Behind a robot's elbow motor sit a driver board and its plugs. This far-side shell covers them and comes off for service. The origin is on the elbow's pitch axis (y), in the arm's middle plane, and the upper arm's roll axis is parallel to z at x = −50.

- Core plate: its far face is at y = −50, with 3.4 mm holes at (x, z) = (−64, −64) and (−51, −19). Screws of 2.9 x 25 mm go through them into the near cover's bosses, whose ends are at y = −38, and need at least 9 mm of grip there. Round the y axis the plate and the motor's rim before it are 74 mm across, from y = −50 to −16.
- Driver board: 61.5 mm across, round the y axis; its terminals reach y = −67, and wires loop beside them.
- The near cover meets this shell at y = 0.
- The upper arm's skin, 79 mm across, ends at z = −139 and turns against it.
- Indoors, wiped daily; no load. Yearly need: 20.

The board's terminals set the depth. With the outside at y = −77 and a 2 mm wall there are 8 mm left behind them for wires. Near the upper arm nothing stands so far out, so the shell tapers to a 79 mm round and leaves a 0.5 mm seam.

I print it in PA12, because the bent form would otherwise need a mould that 20 a year can't carry.

Two screws hold both halves. Each sits in a 9 mm boss that ends on the core's far face, so the screw clamps a solid 3 mm floor on metal and doesn't bend the skin. From the head at y = −53 a 25 mm screw reaches y = −28, which gives 10 mm in the cover's boss. The heads go down 6.4 mm wells, below the surface, where they can't catch a sleeve. With both screws out, the shell lifts straight off and the board is open.

CAD program (build123d, mm):

```python
"""Elbow shell.

The origin is where the shoulder's pitch axis (A2) meets the upper arm's roll axis (A3).
The brief's origin, on the elbow's pitch axis (A4), lies at (50, 0, 276) here; the directions are the same.
"""

import math
from functools import cache
from types import SimpleNamespace as Sizes
from build123d import *

UPPER_ARM, ELBOW_OFFSET = 276, 50  # A2 to A4, along and across A3
A3_FACE = 177
A4_FACE = 30
WALL, SEAM = 2, 0.5  # the wall; the gap that this shell leaves at a turning seam
FAR = 200  # beyond every shell
UPPER_R = 39.5
A3_SEAM = 137
ELBOW_ROWS = [
    (0, A3_SEAM + SEAM, 0, UPPER_R, -UPPER_R, 0, UPPER_R, 2, 2),
    (0, 148, 0, UPPER_R, -UPPER_R, 0, UPPER_R, 2, 2),
    (0, 178, 0, UPPER_R, -51, -6, UPPER_R, 3, 2.1),
    (0, 200, 0, UPPER_R, -59, -12, UPPER_R, 3.3, 2.3),
    (2, 224, 12, 40, -68, -18, 41, 3.4, 2.7),
    (10, 246, 28, 41, -75, -24, 44, 3.8, 3.4),
    (28, 262, 44, 41, -77, -28, 48, 5, 4.5),
    (ELBOW_OFFSET, UPPER_ARM, 56, 40, -77, -28, 50, 5.5, 6)]
CUP_D = 9
SEAT_D = 6.4
SEAT_FLOOR = 3
CLEAR = {2: 2.2, 2.5: 2.9, 3: 3.4, 4: 4.5, 5: 5.5, 6: 6.6, 8: 9}
INNER_RING = 10
FRONT_WALL = 10
WINDING = 3
FLANGE_THICK = 4
FLANGE_SPIGOT = 2
BRAKE_THICK = 12
BRAKE_PCD = 32
PILLAR_LONG = 20


def joint_size(**sizes):
    j = Sizes(**sizes)
    j.motor_front = j.gear_rear + FRONT_WALL
    j.rear = j.motor_front + WINDING + j.stack + WINDING + FLANGE_SPIGOT
    j.brake_back = j.rear + FLANGE_THICK + BRAKE_THICK
    j.board = j.rear + FLANGE_THICK + PILLAR_LONG
    j.body_d, j.rim_d, j.link_pcd, j.plug_r = j.od + 5, j.od + 12, j.od + 6.5, j.brake / 2 + 3.5
    j.head_seat = j.gear_rear + 6.5 - j.ring_screw
    j.flex_seat = INNER_RING + j.boss_thick
    j.ring_holes = bolt_circle(j.ring_pcd, j.ring_count, 180 / j.ring_count)
    j.link_holes = bolt_circle(j.link_pcd, j.link_count, 180 / j.link_count)
    j.out_holes, j.dowel = bolt_circle(j.out_pcd, 6, 30), (-j.dowel_r, 0)
    j.flex_holes, j.clock_pin = bolt_circle(j.flex_pcd, j.flex_count), polar(j.link_pcd / 2, j.clock)
    j.pillars, j.brake_holes = bolt_circle(j.od - 7, 3, 60), bolt_circle(BRAKE_PCD, 3, 60)
    return j


def polar(r, angle):
    return r * math.cos(math.radians(angle)), r * math.sin(math.radians(angle))


def bolt_circle(pcd, count, first=0, centre=(0, 0)):
    return [(centre[0] + x, centre[1] + y) for x, y in (polar(pcd / 2, first + 360 * k / count) for k in range(count))]


LARGE = joint_size(name="Large", gear=20, od=72, hub=50, cup=51, gear_front=26.5, gear_rear=34, ring_screw=35, ring_count=12, link_count=8, clock=0,
                   gear_d=70, ring_pcd=62, boss=32, boss_thick=3, cup_bore=16, clamp=34, clamp_round=1.4,
                   out_screw=5, out_pcd=39, dowel_r=19.5, flex_screw=5, flex_count=8, flex_pcd=24, stator=60, rotor=36, stack=16, brake=56,
                   watts=150, amps=7, holds=1.3, rated=50, peak=107, speed=90, grams=(305, 135, 120, 30, 100, 250, 95, 175))
MEDIUM = joint_size(name="Medium", gear=17, od=62, hub=42, cup=43, gear_front=25.5, gear_rear=32, ring_screw=35, ring_count=12, link_count=6, clock=60,
                    gear_d=60, ring_pcd=54, boss=27.2, boss_thick=3, cup_bore=10, clamp=29, clamp_round=1.2,
                    out_screw=4, out_pcd=33, dowel_r=16.5, flex_screw=5, flex_count=6, flex_pcd=19, stator=50, rotor=30, stack=12, brake=48,
                    watts=100, amps=5, holds=0.62, rated=30, peak=70, speed=120, grams=(240, 95, 80, 23, 55, 140, 45, 130))
MEDIUM.rim_holes, LARGE.rim_holes = MEDIUM.link_holes, LARGE.link_holes


def core_size(plate, inner=(), outer=(), window=(), groove=(), sunk=0, **sizes):
    near, far = sorted(plate, key=abs)
    return Sizes(plate=plate, inner=inner or ((0, near),), outer=outer or ((0, far),), window=window, groove=groove, sunk=sunk, **sizes)


ELBOW_CORE = core_size(plate=(A4_FACE - MEDIUM.rear - 18, A4_FACE - MEDIUM.rear), slab=(A3_FACE, A3_FACE + 20), foot=25, half=25, inner=((219, -19), (234, -32)), outer=((179, -41), (204, -50)),
                       screws=((-14, 212), (-1, 257)), seat=-38, window=((0, 210), (0, 217)))


def side_plane(y):
    """The plane at y, drawn in (x, z); it faces -y."""
    return Plane.XZ.offset(-y)


def rod(d, start, end):
    start, end = Vector(start), Vector(end)
    return Solid.make_cylinder(d / 2, (end - start).length, Plane(start, z_dir=end - start))


def rounded(points):
    """A face from corners (x, y) or (x, y, radius)."""
    with BuildSketch(mode=Mode.PRIVATE) as sketch:
        with BuildLine():
            Polyline([p[:2] for p in points], close=True)
        make_face()
        for x, y, radius in (p for p in points if len(p) == 3):
            fillet(sketch.vertices().sort_by_distance((x, y, 0))[0], radius)
    face = sketch.face()
    return face if face.normal_at().Z > 0 else -face


def disc(d, x=0, y=0):
    return Face(Wire.make_circle(d / 2, Plane((x, y, 0))))


def cut(plane, faces, depth):
    """Sinks faces, drawn on the plane, into the part; a negative depth goes along the plane's normal."""
    extrude([plane * face for face in faces], depth, dir=-plane.z_dir, mode=Mode.SUBTRACT)


def drill(plane, points, d, depth):
    cut(plane, [disc(d, *p) for p in points], depth)


def half_section(row, side):
    """One flank of a skin's section, from its far side to its near side."""
    x, z, heading, half, far, mid, near, n_far, n_near = row
    across = Vector(math.cos(math.radians(heading)), 0, -math.sin(math.radians(heading))) * side
    points = []
    for k in range(17):
        c, s = polar(1, -90 + 180 * k / 16)
        n, deep = (n_far, mid - far) if s < 0 else (n_near, near - mid)
        full = (abs(c) ** n + abs(s) ** n) ** (-1 / n)
        points.append(Vector(x, mid + deep * full * s, z) + across * half * full * c)
    way = across * half * math.pi / 16
    return Edge.make_spline(points, [way, -way], parameters=list(range(17)), scale=False)


def even(rows, count=26):
    """Rows at even steps, on curves that pass through the given ones and never overshoot them."""
    steps = [math.hypot(math.dist(a[:2], b[:2]), max(abs(b[i] - a[i]) for i in (3, 4, 6)) / 2) for a, b in zip(rows, rows[1:])]
    rates = [[(v - u) / h for u, v in zip(a, b)] for a, b, h in zip(rows, rows[1:], steps)]
    slopes = [rates[0], *([2 * p * q / (p + q) if p * q > 0 else 0 for p, q in zip(a, b)] for a, b in zip(rates, rates[1:])), rates[-1]]
    out = []
    for i in range(count):
        s, k = i * sum(steps) / (count - 1), 0
        while k < len(steps) - 1 and s > steps[k]:
            s, k = s - steps[k], k + 1
        t, h = s / steps[k], steps[k]
        out.append([(1 + 2 * t) * (1 - t) ** 2 * a + t * (1 - t) ** 2 * h * p + t * t * (3 - 2 * t) * b + t * t * (t - 1) * h * q
                    for a, b, p, q in zip(rows[k], rows[k + 1], slopes[k], slopes[k + 1])])
    return out


def sculpt(rows, wall=0, barrel=None):
    """A smooth solid through the rows, or the room inside its wall. barrel: the row (0 or -1) that is turned round y to close that end."""
    outer, laid = even(rows), []
    for k, row in enumerate(outer):
        a, b = outer[max(k - 1, 0)], outer[min(k + 1, len(outer) - 1)]
        thick = [wall * min(math.hypot(1, (b[i] - a[i]) / math.dist(a[:2], b[:2])), 2.6) for i in (3, 4, 6)]
        laid.append([*row[:3], row[3] - thick[0], row[4] + thick[1], row[5], row[6] - thick[2], *row[7:]])
    loft = Solid.make_loft([Wire([half_section(row, 1), half_section(row, -1)]) for row in laid])
    if barrel is None:
        return loft
    pivot = Vector(laid[barrel][0], 0, laid[barrel][1])
    lid = min(loft.faces().filter_by(GeomType.PLANE), key=lambda f: f.distance_to(pivot))
    dome = Face.revolve(half_section(laid[barrel], 1 if barrel == 0 else -1), 180, Axis(pivot, (0, 1, 0)))
    return Solid(Shell([*(f for f in loft.faces() if not f.is_same(lid)), dome])).fix()


def scoop(x, z, face, flat, reach, rise, wall):
    """What the next link's side cover sweeps, round the pitch axis at x, z."""
    low = face - SEAM - wall
    flank = Edge.make_tangent_arc((flat, low, 0), (1, 0, 0), (reach, low + rise, 0))
    rest = Wire.make_polygon([(reach, low + rise), (reach, low + 40), (0, low + 40), (0, low), (flat, low)], close=False)
    return Pos(x, 0, z) * Solid.revolve(Face(Wire([flank, *rest.edges()])), 360, Axis.Y)


@cache
def elbow_skin(wall=0):
    return sculpt(ELBOW_ROWS, wall, -1) - scoop(ELBOW_OFFSET, UPPER_ARM, A4_FACE, 80, 118, 12, wall)


def far_side(*line):
    """All on the far side of a parting line of (y, z), with z rising."""
    return Solid.extrude(Plane.YZ.offset(-FAR) * rounded([(-FAR, -2 * FAR), (line[0][0], -2 * FAR), *line, (line[-1][0], 2 * FAR), (-FAR, 2 * FAR)]), (2 * FAR, 0, 0))


def posts(points, d, y0, y1):
    return [rod(d, (x, y0, z), (x, y1, z)) for x, z in points]


def half_shell(skin, parting, near, bosses=()):
    add(skin())
    add(skin(WALL).cut(*bosses) if bosses else skin(WALL), mode=Mode.SUBTRACT)
    add(parting, mode=Mode.SUBTRACT if near else Mode.INTERSECT)


def screw_wells(points, y):
    """Wells from the far side, for screws that clamp the shell on the core's face at y."""
    drill(side_plane(y), points, CLEAR[3], -SEAT_FLOOR)
    drill(side_plane(y - SEAT_FLOOR), points, SEAT_D, -FAR)


MIDDLE = far_side((0, 0))

c = ELBOW_CORE
with BuildPart() as shell:
    half_shell(elbow_skin, MIDDLE, False, posts(c.screws, CUP_D, -FAR, c.plate[0]))
    screw_wells(c.screws, c.plate[0])

result = shell.part
```
